- Back half of a controller box in a splashed plant room (IP44).
- Datum: middle of the outside back; x right, y up, z forward.
- Cover: meets it at z = 52, outline 226 × 219 mm. Its tongue, 1.2 mm wide and 2.3 mm deep, starts 1.8 mm inside the outline and presses a 2.5 mm sponge cord. M3 screws at (±98, ±76.5).
- Steel bracket behind: M4 screws at (±96, −20) and (±96, 64). An earth tag must clamp directly on it at (−88, −40).
- Circuit board, underside z = 12: 2.9 mm screws at (−32, −52), (5, −52), (82, −52), (−32, 92), (82, 92), (41, 28).
- Mains supply, underside z = 10: same screws at (−64, −21), (−64, 61).
- Bottom: PG11 entries at x = −88.5, −57.5, −20, 17.5, 55, 90; z = 26.
- Right side: M12 sockets at y = 29.5 and 52.5, z = 15 and 36.
- 800 a year.

Mains inside calls for a flame-retardant plastic, and the many bosses suit moulding. The base is injection moulded in PC-ABS V0, with 3 mm walls and 1 degree of draft, through a sprue in the middle of its back.

The ten cable holes are drilled in a jig afterwards. The mould then opens straight, with no slides, which suits 800 a year.

The rim carries a groove 2.5 mm wide and 4 mm deep. The cover's tongue leaves 1.7 mm for the 2.5 mm cord, a 32% squeeze.

Four towers, tied to the side walls, take brass inserts for the cover's screws. They are cored from behind, to avoid thick plastic. Small bosses hold the board and the supply at their two heights.

A 16 mm hole lets the earth tag sit on the steel itself. A groove round it on the back takes an O-ring against splashes.

The model, in FreeCAD:

```python
"""Base."""

import FreeCAD as App
import Part
from FreeCAD import Vector
from math import copysign, radians, tan

BOX_W = 226
BOX_H = 219
BASE_DEPTH = 52
BOX_WALL = 3
TOP_R = 18
BOTTOM_R = 5
BOX_DRAFT = 1
RIM_STEP = 2
RIM_HEIGHT = 6.5
RIM_LIP = 1.2
LID_CORD = 2.5
LID_GROOVE = 4
BOX_SCREWS = [(x, y) for x in (-98, 98) for y in (-76.5, 76.5)]
GLANDS_X = (-88.5, -57.5, -20, 17.5, 55)
BLANK_X = 90
ENTRY_Z = 26
SOCKETS = [(y, z) for z in (36, 15) for y in (52.5, 29.5)]
BOARD_AT = (25, 20)
BOARD_Z = 12
BOARD_HOLES = [(-57, -72), (-20, -72), (57, -72), (-57, 72), (57, 72), (16, 8)]
SUPPLY_AT = (-64, 20)
SUPPLY_HOLES = 41
SUPPLY_Z = 10
BASE_SCREWS = [(x, y) for x in (-96, 96) for y in (-20, 64)]
EARTH_AT, EARTH_HOLE, EARTH_RING = (-88, -40), 16, (19, 1.5)

UP = Vector(0, 0, 1)


def drafted_box(width, length, height, draft):
    """A box centred on the origin and standing on z = 0, narrowing upwards by its draft."""
    x, y, run = width / 2, length / 2, height * tan(radians(draft))
    wedge = Part.makeWedge(-x, 0, -y, run - y, run - x, x, height, y, y - run, x - run)
    return wedge.rotated(Vector(0, 0, 0), Vector(1, 0, 0), 90)


def box_block(inset, end, draft=BOX_DRAFT, radius=0):
    """The enclosure's outline at the seam, set in, drafted from there to a height, and rounded at that end."""
    height = BASE_DEPTH - end
    run = height * tan(radians(draft))
    block = drafted_box(BOX_W - 2 * (inset + run), BOX_H - 2 * (inset + run), height, -draft)
    block = block.translated(Vector(0, 0, end))
    top_r = TOP_R - inset
    bottom_r = max(BOTTOM_R - inset, radius + 1.3)
    corners, rounds = [], []
    for sx, sy, r, turn in ((1, 1, top_r, 0), (-1, 1, top_r, 90), (-1, -1, bottom_r, 180), (1, -1, bottom_r, 270)):
        centre = Vector(sx * (BOX_W / 2 - inset - r), sy * (BOX_H / 2 - inset - r), end)
        corners.append(Part.makeBox(r + 1, r + 1, height, centre).rotated(centre, UP, turn))
        rounds.append(Part.makeCone(r - run, r, height, centre, UP, 90).rotated(centre, UP, turn))
    for corner in corners:
        block = block.cut(corner)
    block = block.multiFuse(rounds).removeSplitter()
    if radius:
        floor = min(block.Faces, key=lambda face: face.CenterOfMass.z)
        block = block.makeFillet(radius, floor.Edges)
    return block


def box_ring(outer, inner, depth):
    """A drafted ring under the seam, between two insets."""
    return box_block(outer, BASE_DEPTH - depth).cut(box_block(inner, BASE_DEPTH - depth, -BOX_DRAFT))


def wall_point(side, along, z):
    """A place on the outside of the base's bottom or right wall, and the direction looking out square to its draft."""
    out, lean = RIM_STEP + (BASE_DEPTH - z) * tan(radians(BOX_DRAFT)), -tan(radians(BOX_DRAFT))
    if side == "bottom":
        return Vector(along, out - BOX_H / 2, z), Vector(0, -1, lean).normalize()
    return Vector(BOX_W / 2 - out, along, z), Vector(1, 0, lean).normalize()


ENTRIES = [wall_point("bottom", x, ENTRY_Z) for x in (*GLANDS_X, BLANK_X)]
PORTS = [wall_point("right", y, z) for y, z in SOCKETS]
ENTRY_HOLE, PORT_HOLE = 19, 12.2
BOARD_SCREWS = [(x + BOARD_AT[0], y + BOARD_AT[1]) for x, y in BOARD_HOLES]
SUPPLY_SCREWS = [(SUPPLY_AT[0], SUPPLY_AT[1] + y) for y in (-SUPPLY_HOLES, SUPPLY_HOLES)]


def base_moulding():
    base = (
        box_block(RIM_STEP, 0, radius=BOX_WALL + 0.5)
        .fuse(box_block(0, BASE_DEPTH - RIM_HEIGHT))
        .cut(box_block(RIM_STEP + BOX_WALL, BOX_WALL, radius=1))
        .cut(box_ring(RIM_LIP, RIM_LIP + LID_CORD, LID_GROOVE))
    )
    for x, y in BOX_SCREWS:  # towers, tied to the wall and cored from the back, with a boss for an insert
        rib = drafted_box(8, 2.4, BASE_DEPTH - 14, BOX_DRAFT / 2).translated(Vector(x + copysign(7, x), y, 1))
        profile = [(0, 0), (7, 0), (6, BASE_DEPTH - 13), (4.2, BASE_DEPTH - 11), (4, BASE_DEPTH), (0, BASE_DEPTH), (0, 0)]
        outline = Part.makePolygon([Vector(r, 0, z) for r, z in profile])
        tower = Part.Face(outline).revolve(Vector(0, 0, 0), UP, 360).translated(Vector(x, y, 0))
        depth = BASE_DEPTH - 14
        core = Part.makeCone(9 / 2, 9 / 2 - depth * tan(radians(1.5)), depth, Vector(x, y, 0))
        insert_hole = Part.makeCone(4 / 2 - 11 * tan(radians(BOX_DRAFT / 2)), 4 / 2, 11, Vector(x, y, BASE_DEPTH - 11))
        base = base.fuse(rib).fuse(tower).cut(core).cut(insert_hole)
    for places, top in ((BOARD_SCREWS, BOARD_Z), (SUPPLY_SCREWS, SUPPLY_Z)):
        height = top - BOX_WALL
        depth = height + 0.5
        for x, y in places:
            boss = Part.makeCone(
                6.2 / 2 + height * tan(radians(BOX_DRAFT)), 6.2 / 2, height, Vector(x, y, BOX_WALL)
            )
            hole = Part.makeCone(2.4 / 2 - depth * tan(radians(0.6)), 2.4 / 2, depth, Vector(x, y, top - depth))
            base = base.fuse(boss).cut(hole)
    for x, y in BASE_SCREWS:
        base = base.cut(Part.makeCylinder(2.5, BOX_WALL, Vector(x, y, 0)))
    # the earth tag is clamped on the bracket itself, inside an O-ring
    earth = Vector(*EARTH_AT, 0)
    base = base.cut(Part.makeCylinder(EARTH_HOLE / 2, BOX_WALL, earth))
    inner, outer, depth = EARTH_RING[0] / 2 - 0.1, EARTH_RING[0] / 2 + EARTH_RING[1] + 0.5, 0.75 * EARTH_RING[1]
    groove = Part.makeCylinder(outer, depth, earth).cut(Part.makeCylinder(inner, depth, earth))
    return base.cut(groove).removeSplitter()


base = base_moulding()
for places, d in ((ENTRIES, ENTRY_HOLE), (PORTS, PORT_HOLE)):
    for point, normal in places:
        base = base.cut(Part.makeCylinder(d / 2, BOX_WALL + 2, point + normal, normal * -1))

result = base
Part.show(result)
```
